Infrared detectors at 55 K hang from an aluminium base that may be some 25 K warmer. Join the two firmly, passing as little heat as you can.

- Distance between the faces: 22.5 mm. Datum: common centre.
- Cold side: a titanium frame, 198 x 86 mm, with a spigot of 186.8 x 74.8 mm, 2.5 mm high.
- Warm side: a land of 151.8 x 74.8 mm, 2.5 mm high, and M4 threads at (±82, ±16). Screws are driven from the cold side before the frame goes on.
- On cooling, the base shrinks about 0.4%, the titanium about 0.15%.
- A 140 x 60 mm circuit board sits inside, and a 12 mm copper rod passes at (79, 0); touch neither.
- Supported mass 1.2 kg, at 15 g.
- Two a year.

Low conduction comes first, so the part is phenolic laminate, milled from a slab as a thin rectangular wall round the board. The wall is 2.5 mm thick, 192 x 80 mm outside.

Triangular windows, nine along each side and three at each end, leave diagonals about 2.5 mm wide. At mid-height only about a third of the plain wall's section remains, roughly 465 mm². The corners stay solid. At 15 g the load is 1.2 x 147 = 177 N, or 0.4 MPa over that section.

The two ends are fixed differently. The cold rim is bonded round the titanium spigot, which shrinks least. The warm end has 4 mm thick corner lugs with clearance holes for M4, because the aluminium shrinks more and a glue line there would be sheared. An 18 mm gap between the lugs lets the copper rod through with 3 mm to spare at its sides.

CAD program (FreeCAD, mm):

```python
"""Isolator. An open truss, through which little heat reaches the detectors. It is bonded round the cold frame's spigot, which shrinks less than it does,
and screwed by four lugs to the base, which shrinks more.
x and y start at the common centre, but z at the detectors' face: the cold end lies at z = 21 and the warm end at z = 43.5."""

import math
import FreeCAD as App
import Part
from FreeCAD import Vector

MOSAIC_Z = 9
MOSAIC_T = 8
COLD_FRAME_T = 4
TRUSS = (192, 80)
TRUSS_WALL = 2.5
TRUSS_SPIGOT = 2.5
TRUSS_PITCH = 30
TRUSS_LUG_T, TRUSS_LUG_X, TRUSS_SCREWS_AT = 4, 76, (82, 16)
PORT_Z = 42
FOCUS_SHIM_T = 1.5
FINGER_D = 12
NO_0, NO_2 = 1.524, 2.184  # the connectors' inch threads, 0-80 UNF and 2-56 UNC
CLEARANCE = {NO_0: 1.7, NO_2: 2.4, 2: 2.4, 2.5: 2.9, 3: 3.4, 4: 4.5, 5: 5.5, 6: 6.6, 8: 9, 10: 11}
SIDES = (-1, 1)


def corners(x, y):
    return [(i * x, j * y) for i in SIDES for j in SIDES]


BASE_Z = PORT_Z + FOCUS_SHIM_T


def shape(points, outside):
    """A convex polygon with its corners rounded."""
    arcs = []
    for i, p in enumerate(points):
        u = (points[i - 1] - p).normalize()
        v = (points[(i + 1) % len(points)] - p).normalize()
        half = u.getAngle(v) / 2
        reach = outside / math.tan(half)
        middle = p + (u + v).normalize() * (outside / math.sin(half) - outside)
        arcs.append((p + u * reach, middle, p + v * reach))
    edges = []
    for arc, following in zip(arcs, arcs[1:] + arcs[:1]):
        edges.append(Part.Arc(*arc).toShape())
        edges.append(Part.LineSegment(arc[2], following[0]).toShape())
    return Part.Face(Part.Wire(edges))


def layer(face, z0, z1):
    """Extrudes a face drawn at z = 0 between two heights."""
    return face.translated(Vector(0, 0, z0)).extrude(Vector(0, 0, z1 - z0))


def plate_outline(size, radius, by=0):
    x, y = size[0] / 2 + by, size[1] / 2 + by
    return shape([Vector(-x, -y, 0), Vector(x, -y, 0), Vector(x, y, 0), Vector(-x, y, 0)], radius + by)


TRUSS_Z = MOSAIC_Z + MOSAIC_T + COLD_FRAME_T


def between_lugs():
    return plate_outline((2 * TRUSS_LUG_X, TRUSS[1] - 2 * TRUSS_WALL), 5.5)


low, high = TRUSS_Z + TRUSS_SPIGOT + 0.5, BASE_Z - TRUSS_LUG_T - 0.5
truss = layer(plate_outline(TRUSS, 8), TRUSS_Z, BASE_Z)
truss = truss.cut(layer(plate_outline(TRUSS, 8, -TRUSS_WALL), TRUSS_Z, BASE_Z - TRUSS_LUG_T))
truss = truss.cut(layer(between_lugs(), TRUSS_Z, BASE_Z))
truss = truss.cut(layer(plate_outline((TRUSS[0] - 2 * TRUSS_WALL - 8, FINGER_D + 6), 5.5), TRUSS_Z, BASE_Z))
for across, along, count in ((Vector(1, 0, 0), Vector(0, 1, 0), 9), (Vector(0, 1, 0), Vector(1, 0, 0), 3)):
    windows = []
    for k in range(count):
        x, (base, tip) = (k - count // 2) * (TRUSS_PITCH / 2 + 2.5), (low, high) if k % 2 else (high, low)
        triangle = [(x - TRUSS_PITCH / 2 + 1, base), (x + TRUSS_PITCH / 2 - 1, base), (x, tip)]
        points = [across * a + Vector(0, 0, z) - along * TRUSS[0] for a, z in triangle]
        windows.append(shape(points, 1.6).extrude(along * (2 * TRUSS[0])))
    truss = truss.cut(windows)
truss = truss.cut([Part.makeCylinder(CLEARANCE[4] / 2, TRUSS_LUG_T, Vector(x, y, BASE_Z - TRUSS_LUG_T))
                   for x, y in corners(*TRUSS_SCREWS_AT)])

result = truss.removeSplitter()
Part.show(result)
```
